- The free end of a 16 mm ball screw turns inside a push tube; this part keeps it central.
- Datum: the shoulder at the screw's end. Beyond it is a 10 mm journal, with a retaining clip 12.1 mm away.
- The push tube's bore is 25 mm. It slides along the part at up to 500 mm/s.
- The screw turns at up to 3,000 rpm and overhangs its nut by up to 340 mm.
- Load: only the screw's own sideways whip. No thrust.
- Grease from the ball nut may reach it; no other lubrication.
- 120 a year.

Left alone, the screw's end could swing 4.5 mm before it struck the tube. A ring on the journal limits that to a quarter of a millimetre: 0.2 mm of play a side in the tube and 0.05 mm on the journal.

The ring has to tolerate turning and sliding with hardly any grease, so it is acetal. It is free on the journal as well as in the tube. If it stays still with the tube, the rubbing speed is only π × 0.010 × 50 = 1.6 m/s, against 3.9 m/s at the tube's bore.

The bore is 10.1 mm, the outside 24.6 mm and the length 12 mm, which leaves 0.1 mm before the clip. Outer edges are chamfered 1 mm so that the push tube slips over. It is a plain turned part from rod.

CAD program (FreeCAD, mm):

```python
"""Tip support."""

import FreeCAD as App
import Part
from FreeCAD import Vector

SCREW_END = 10
TIP_L = 12
ROD_BORE = 25


def turned(profile):
    """Revolves the (radius, height) points about z."""
    points = [Vector(r, 0, z) for r, z in profile]
    face = Part.Face(Part.makePolygon(points + points[:1]))
    return face.revolve(Vector(0, 0, 0), Vector(0, 0, 1), 360)


TIP_PROFILE = [(SCREW_END / 2 + 0.05, 0), (ROD_BORE / 2 - 1.2, 0), (ROD_BORE / 2 - 0.2, 1), (ROD_BORE / 2 - 0.2, TIP_L - 1), (ROD_BORE / 2 - 1.2, TIP_L), (SCREW_END / 2 + 0.05, TIP_L)]

support = turned(TIP_PROFILE)

result = support
Part.show(result)
```
